A 250 g safety laser scanner sits in an open recess at the front of a mobile robot. The recess is lined with 3 mm plastic, which lies on a steel stand. We need the piece between scanner and liner. It must hold the scanner's aim, and let it be removed from above without reaching under the liner.

Datum: the scanner's axis; x aft.
- Scanner: foot 62 x 62 mm, widening to 70 mm higher up; plug housing at its back to x 52, 44 mm wide. M4 threads in its underside at x -10, y ±20. Cables leave downward at x 15.
- Stand: M5 nuts at x -14 and 30, y ±41, below 5.5 mm holes in the liner.
- The recess floor is flat from x -34 to x 74 on the centre line.

300 a year, indoors.

The scanner's own screws enter from below, where nobody can reach them once it is in place. So scanner and plate come off together: two M4 screws hold the scanner from underneath, and four M5 screws from above hold the plate to the stand.

The M5 heads have to clear the scanner's 70 mm body. At y ±41 a 9.5 mm head leaves just over 1 mm, so a key still reaches it from above.

The plate is 5052 sheet, 4 mm thick and 90 x 104 mm, from x -32 to x 58. It clamps the plastic flat against the steel, so that the liner can't bend under the scanner. The M4 countersinks are 2.2 mm deep, so the heads sink in and the plate lies flat. A 14 mm hole at x 15 passes the cables. Its corners are rounded to 18 mm. Laser cutting and countersinking are all the work it needs.

The part in build123d (millimetres):

```python
"""Scanner plate."""

from build123d import *

def grid(x, y, at=(0, 0)): return [(at[0] + i * x, at[1] + j * y) for i in (-1, 1) for j in (-1, 1)]


CLEAR = {3: 3.4, 4: 4.5, 5: 5.5, 6: 6.6, 8: 9}
SCANNER_PLATE = (90, 104, 13)
SCANNER_PLATE_T = 4
SCANNER_PLATE_SCREWS = grid(22, 41, (8, 0))
SCANNER_SCREWS = [(-10, -20), (-10, 20)]
SCANNER_LEAD = (15, 0)
DOWN = (Align.CENTER, Align.CENTER, Align.MAX)
FLIP = Rot(180, 0, 0)


def over(points, z=0):
    """Places on a face that looks up."""
    return [Pos(x, y, z) for x, y in points]


def under(points, z=0):
    return [Pos(x, y, z) * FLIP for x, y in points]


def drilled(places, d, depth):
    with Locations(*places):
        Cylinder(d / 2, depth, align=DOWN, mode=Mode.SUBTRACT)


def coned(places, d, mouth):
    with Locations(*places):
        Cone(d / 2, mouth / 2, (mouth - d) / 2, align=DOWN, mode=Mode.SUBTRACT)


def countersunk(places, d, depth):
    drilled(places, CLEAR[d], depth)
    coned(places, CLEAR[d], 2.24 * d)


with BuildPart() as part:
    with BuildSketch():
        with Locations((SCANNER_PLATE[2], 0)):
            RectangleRounded(*SCANNER_PLATE[:2], 18)
    extrude(amount=SCANNER_PLATE_T)
    drilled(over(SCANNER_PLATE_SCREWS, SCANNER_PLATE_T), CLEAR[5], SCANNER_PLATE_T)
    drilled(over([SCANNER_LEAD], SCANNER_PLATE_T), 14, SCANNER_PLATE_T)
    countersunk(under(SCANNER_SCREWS), 4, SCANNER_PLATE_T)

result = part.part
```
